The tail of a quadcopter's moulded belly opens so that a guard can change the 440 g battery by hand, and this hatch closes it; 500 a year, outdoors, up to 50 °C. From a point on the centre line of the belly's top rim, 105 mm ahead of the closed tail's rear end, y rearward and z up, the belly is 82 mm wide at the rim, with sides that lean in 1.5 degrees going down, corners of 14 mm radius, a 1.6 mm wall and a floor at z = -61, and ends in a cut that crosses the rim at y = 70 and leans 3 degrees rearward going down; a frame plate on the rim has an M3 nut at (0, 97.5). The two rear arms, 21 mm wide and 10 mm deep with their wire covers, pass through the sides with their tops level with the rim; their centre lines cross the sides at y = 60.5 and run 17 degrees rearward going out. The latched battery ends at y = 53.5, between z = -55 and -11, its leads reach y = 83, it gives off 8 W in flight, and if its latch fails the hatch must hold its weight, 4.3 N.

The hatch is a visible shell with a fitted rim, so I mould it in ASA with 1.6 mm walls that match the belly.

An 8 mm lip, 1.2 mm thick, slides inside the belly with 0.25 mm of play and a chamfered front. A bead on each side catches by 0.45 mm, which holds the hatch while the guard reaches for the screw. That is a captive thumb screw in a boss at y = 97.5: an insert keeps it from falling out, and no tool is needed.

Two upright ribs, 1.5 mm thick, end 0.8 mm behind the battery. They back up its latch, and they stop the hatch from closing fully while the battery stands out further than that.

The rear steps out under the frame's nut and leaves room for the leads below. Nine slots, 16 x 2.4 mm, in the rear wall and eight short ones under the overhang let the battery's heat out, sheltered from rain above.

The model, in CadQuery:

```python
"""Battery hatch. x and y are the brief's, but z = 0 lies 118 mm (SEAM) below the belly's rim."""

import math
import cadquery as cq

MOTOR_X, MOTOR_Y, SEAM = 144, 92, 118
CORNERS = [(-1, -1), (1, -1), (1, 1), (-1, 1)]  # front right, front left, rear left, rear right
ARM_ANGLE = 17
ARM_W = 20
ARM_T = 4
COVER_TO = 111
COVER_H = 6
M3_CLEAR = 3.4
INSERT_HOLE = 4
HALF_W = 41
PLAN_R = 14
WALL = 1.6
DRAFT = 1.5
BELLY_Z, CHIN_Z = 57, 88.5
BELLY_LINE = [(-113.1, 123, 0), (-112.2, CHIN_Z, 22), (-81, CHIN_Z, 4), (-80.2, BELLY_Z, 16), (91, BELLY_Z, 14.5), (92, 94, 6), (104.7, 106, 14.5), (105.1, 123, 0)]
HATCH_Y, HATCH_LEAN, HATCH_GAP, LIP_LENGTH, LIP_T, FIT, LEAD_IN = 70, 3, 0.2, 8, 1.2, 0.25, (0.7, 1.6)
BEAD_Y, BEAD_FROM, BEAD_W, BEAD_CATCH = 67, 76, 3, 0.45  # the hatch clicks into its seat
BOSS_D = 7
NOTCH_PLAY = 0.9
THUMB_Y = 97.5
THUMB_SEAT = 96.5
VENT_W = 2.4
VENT_PITCH = 4.6
OUTLETS = 9
TAIL_OUTLETS = 4
TAIL_VENT_X = 14.5
HATCH_VENT = (81, 16)
TAIL_VENT = (97.5, 7)
PACK_SIZE = (65, 78, 44)
PACK_Y = 14.5
PACK_END = PACK_Y + PACK_SIZE[1] / 2
PUSHER_X, PUSHER_FRONT, PUSHER_FOOT, PUSHER_TOP = 11, PACK_END + 0.8, BELLY_Z + 2.6, 71
SLOPE = math.tan(math.radians(DRAFT))
ARMS = [cq.Location((sx * MOTOR_X, sy * MOTOR_Y, SEAM), (0, 0, 90 + sx * (90 + sy * ARM_ANGLE))) for sx, sy in CORNERS]


def rounded(corners):
    """A closed outline through (u, v, corner radius)."""
    outline = cq.Wire.makePolygon([(u, v, 0) for u, v, _ in corners], close=True)
    for u, v, radius in corners:
        if radius:
            corner = min(outline.Vertices(), key=lambda p: math.dist(p.toTuple(), (u, v, 0)))
            outline = outline.fillet2D(radius, [corner])
    return outline


def block(xs, ys, zs):
    """A box between three pairs of bounds."""
    size = [abs(b - a) for a, b in (xs, ys, zs)]
    return cq.Workplane("XY").box(*size, centered=False).translate((min(xs), min(ys), min(zs)))


def post(place, diameter, start, end, taper=0):
    """A round post along z, of that diameter at start; a taper narrows it toward end."""
    tip = diameter / 2 - abs(end - start) * math.tan(math.radians(taper))
    return (
        cq.Workplane("XZ", origin=(*place, 0))
        .polyline([(0, start), (diameter / 2, start), (tip, end), (0, end)])
        .close()
        .revolve(360, (0, 0, 0), (0, 1, 0))
    )


def prism(corners, plane, half):
    """A polygon on that workplane, drawn out to both sides."""
    return plane.workplane(offset=-half).polyline(corners).close().extrude(2 * half)


def slab(half, lean):
    """The room between two side walls that lean in from the seam, upward (1) or downward (-1)."""
    corners = [(s * (half - lean * SLOPE * h), SEAM + h) for s, h in ((1, -80), (1, 80), (-1, 80), (-1, -80))]
    return prism(corners, cq.Workplane("XZ"), 150)


def grille(plane, count, middle, length, depth):
    """A row of vent slots along the workplane's y, cut through a wall that lies within depth of it."""
    return (
        plane.workplane(offset=-depth)
        .center(0, middle)
        .rarray(VENT_PITCH, 1, count, 1)
        .slot2D(length, VENT_W, 90)
        .extrude(2 * depth)
    )


def belly_skin(inset=0.0):
    outline = rounded(BELLY_LINE)
    if inset:
        outline = outline.offset2D(-inset, "intersection")[0]
    return (
        cq.Workplane("YZ", origin=(-50, 0, 0))
        .placeSketch(cq.Sketch().face(outline))
        .extrude(100)
        .intersect(slab(HALF_W - inset, -1))
        .faces("<X or >X")
        .edges()
        .filter(lambda e: e.Center().z < SEAM + 1)
        .fillet(PLAN_R - inset)
        .intersect(block((-100, 100), (-200, 200), (0, SEAM)))
    )


def behind(y):
    """All that lies behind a leaning cut that meets the seam at y."""
    lean = math.tan(math.radians(HATCH_LEAN))
    corners = [(y - 30 * lean, SEAM + 30), (y + 90 * lean, SEAM - 90), (200, SEAM - 90), (200, SEAM + 30)]
    return prism(corners, cq.Workplane("YZ"), 100)


def arm_notches():
    half, floor = ARM_W / 2 + NOTCH_PLAY, -ARM_T - COVER_H - NOTCH_PLAY
    corners = [(-half, floor), (half, floor), (half + 0.6, 0.5), (-half - 0.6, 0.5)]
    notch = prism(corners, cq.Workplane("YZ", origin=(COVER_TO - 2, 0, 0)), 9)
    return [notch.val().moved(arm) for arm in ARMS]


def snap_beads(play):
    """Upright beads on both sides of the hatch's lip; with play, their grooves in the belly."""
    x, crest, half = HALF_W - WALL - FIT - SLOPE * (SEAM - BEAD_FROM), FIT + BEAD_CATCH + play / 4, BEAD_W / 2 + play / 2
    foot = [(x - 0.4, -half), (x, -half), (x + crest, -0.3), (x + crest, 0.3), (x, half), (x - 0.4, half)]
    low, high = BEAD_FROM - 4 * play, SEAM - 2
    sections = [
        cq.Wire.makePolygon([(u + SLOPE * (z - BEAD_FROM), BEAD_Y + spread * v, z) for u, v in foot], close=True)
        for z, spread in ((low, 1), (high, 1.15))
    ]
    return cq.Workplane(obj=cq.Solid.makeLoft(sections, True)).mirror("YZ", union=True)


def chamfer_mouth(shell):
    """Chamfer a shell's leaning front cut, except along the seam: LEAD_IN is (on the cut, along the skin)."""
    cut = shell.faces("<Y")
    edges = cut.edges("not >Z")
    # chamfer measures its first length on the edge's first face in the solid
    first = next(f for f in shell.val().Faces() if any(e.isSame(edges.val()) for e in f.Edges()))
    lengths = LEAD_IN if first.isSame(cut.val()) else LEAD_IN[::-1]
    return edges.chamfer(*lengths)


def hatch_pushers():
    """Two ribs behind the latched pack: they back the latch up, and keep the hatch from closing unless the pack is home."""
    return (
        cq.Workplane("XY", origin=(0, 0, BELLY_Z))
        .pushPoints([(-PUSHER_X, PUSHER_FRONT + 25), (PUSHER_X, PUSHER_FRONT + 25)])
        .rect(1.5, 50)
        .extrude(PUSHER_TOP - BELLY_Z, taper=0.6)
        .cut(block((-HALF_W, HALF_W), (0, HATCH_Y + 5), (0, PUSHER_FOOT)))
        .intersect(belly_skin(WALL / 2))
    )


def make_hatch():
    lip = belly_skin(WALL + FIT).intersect(behind(HATCH_Y - LIP_LENGTH))
    lip = chamfer_mouth(lip).union(snap_beads(0))

    room = belly_skin(WALL).intersect(
        behind(HATCH_Y + 4).rotate((0, HATCH_Y + 4, SEAM), (1, HATCH_Y + 4, SEAM), -HATCH_LEAN / 2)
    )

    part = (
        belly_skin()
        .intersect(behind(HATCH_Y + HATCH_GAP))
        .union(lip)
        .cut(belly_skin(WALL + FIT + LIP_T))
        .cut(room)
    )
    for notch in arm_notches():
        part = part.cut(notch)
    part = part.cut(grille(cq.Workplane("XZ", origin=(0, BELLY_LINE[4][0], 0)), OUTLETS, *HATCH_VENT, 3))
    for s in (-1, 1):
        tail = cq.Workplane("XY", origin=(s * TAIL_VENT_X, 0, THUMB_SEAT + 3))
        part = part.cut(grille(tail, TAIL_OUTLETS, *TAIL_VENT, 12))

    thumb = (0, THUMB_Y)
    return (
        part.union(hatch_pushers())
        .union(post(thumb, BOSS_D, THUMB_SEAT + 1.5, SEAM, 0.6))
        .union(post(thumb, BOSS_D, THUMB_SEAT + 1.5, THUMB_SEAT, 1))
        .cut(post(thumb, M3_CLEAR + 0.4, SEAM, THUMB_SEAT, 0.5))
        .cut(post(thumb, INSERT_HOLE, THUMB_SEAT, THUMB_SEAT + 5))
    )


result = make_hatch()
```
